We need 10,000 seals a year for the rod of an air cylinder. The rod is 15.94 mm across with two flats 13.94 mm apart, and it slides at up to 500 mm/s without turning. Measured from the housing's front wall, which backs the seal, there is 4.8 mm of depth before the guide bush. The surrounding collar begins at 0.2 mm. It is 23 mm across to 1.4 mm, then narrows to 22 mm by 2.6 mm. Two notches in its front, 3 mm wide and 27 mm over both, are 1.2 mm deep and lie in line with the flats' length across the rod. Air at up to 10 bar, 15 at proof, comes from the bush side; dust comes from the other. The rod is greased, and the temperature runs from -10 to 60 °C.

No round seal closes on flats, so this one is moulded to the rod's shape, in nitrile for the grease and the temperature. It is a U-cup, 4.5 mm long, with both lips toward the air, so that pressure spreads them. The outer lip is 22.8 mm across in a 22 mm seat. The inner one is 15.2 mm across and 13.2 mm over its flats, nearly 0.4 mm a side smaller than the rod.

The heel has a second edge that grips the rod by about 0.1 mm a side and wipes dust off. Between the two edges a waist stands clear and keeps grease. Two lugs, 27 mm over both, drop into the collar's notches and hold the flats in line. Compression moulding suits the simple section. The mould parts under the lugs and at the end of the inner lip, so no flash lies on a sealing edge.

The model, in CadQuery:

```python
"""Rod seal."""

import math

import cadquery as cq

FLARE = 0.5  # a side: the heel's rim is wider by this, to fill the collar's mouth
ROD_D = 16
ROD_FLATS = 14
SEAL_D = 22
SEAL_L = 4.5
SEAL_HEEL = 2.4
SEAL_RIM = 1.2  # the wider part of the heel, with two lugs that clock the seal
SEAL_TIGHT = 0.1  # a side, of the heel in the collar
SEAL_LIP_AT = 4
SEAL_SQUEEZE = 0.4  # of each lip
SEAL_WIPER = 0.15  # a side, from the nominal 16 mm rod: the wiping edge is smaller by this, and the waist behind it larger by as much
SEAL_LIP_ROOT = 1
SEAL_LIP_TIP = 0.8
BUSH_D = 24
KEY_W = 3
KEY_SPAN = BUSH_D + KEY_W


def rod_section(grown=0.0, z=0.0):
    """The rod's round with its two flats, grown all round."""
    radius = ROD_D / 2 + grown
    x = ROD_FLATS / 2 + grown
    y = math.sqrt(radius**2 - x**2)
    return (
        cq.Workplane("XY", origin=(0, 0, z))
        .moveTo(x, -y)
        .lineTo(x, y)
        .threePointArc((0, radius), (-x, y))
        .lineTo(-x, -y)
        .threePointArc((0, -radius), (x, -y))
        .close()
        .val()
    )


r = SEAL_D / 2
heel, rim = r + SEAL_TIGHT, r + SEAL_TIGHT + FLARE

# Heel and outer lip
seal = (
    cq.Workplane("XZ")
    .polyline([
        (0, 0), (rim, 0), (rim, -SEAL_RIM), (heel, -SEAL_HEEL), (r + SEAL_SQUEEZE, -SEAL_LIP_AT), (r, -SEAL_L),
        (r - SEAL_LIP_TIP, -SEAL_L), (r - SEAL_LIP_ROOT, -SEAL_HEEL), (0, -SEAL_HEEL)])
    .close()
    .revolve(360, (0, 0), (0, 1))
)

# Lugs
seal = seal.union(cq.Workplane("XY").slot2D(KEY_SPAN, KEY_W, 90).extrude(-SEAL_RIM))

# Inner lip
lip = cq.Solid.makeLoft(
    [rod_section(SEAL_LIP_ROOT, -SEAL_HEEL), rod_section(SEAL_LIP_TIP, -SEAL_L)], True)
seal = seal.union(cq.Workplane(obj=lip))

# Opening: wiping edge, grease waist, sealing edge and lead-in
opening = cq.Solid.makeLoft(
    [rod_section(-SEAL_WIPER), rod_section(SEAL_WIPER, -SEAL_HEEL / 2),
     rod_section(-SEAL_SQUEEZE, -SEAL_LIP_AT), rod_section(0, -SEAL_L)], True)
seal = seal.cut(cq.Workplane(obj=opening))

result = seal
```
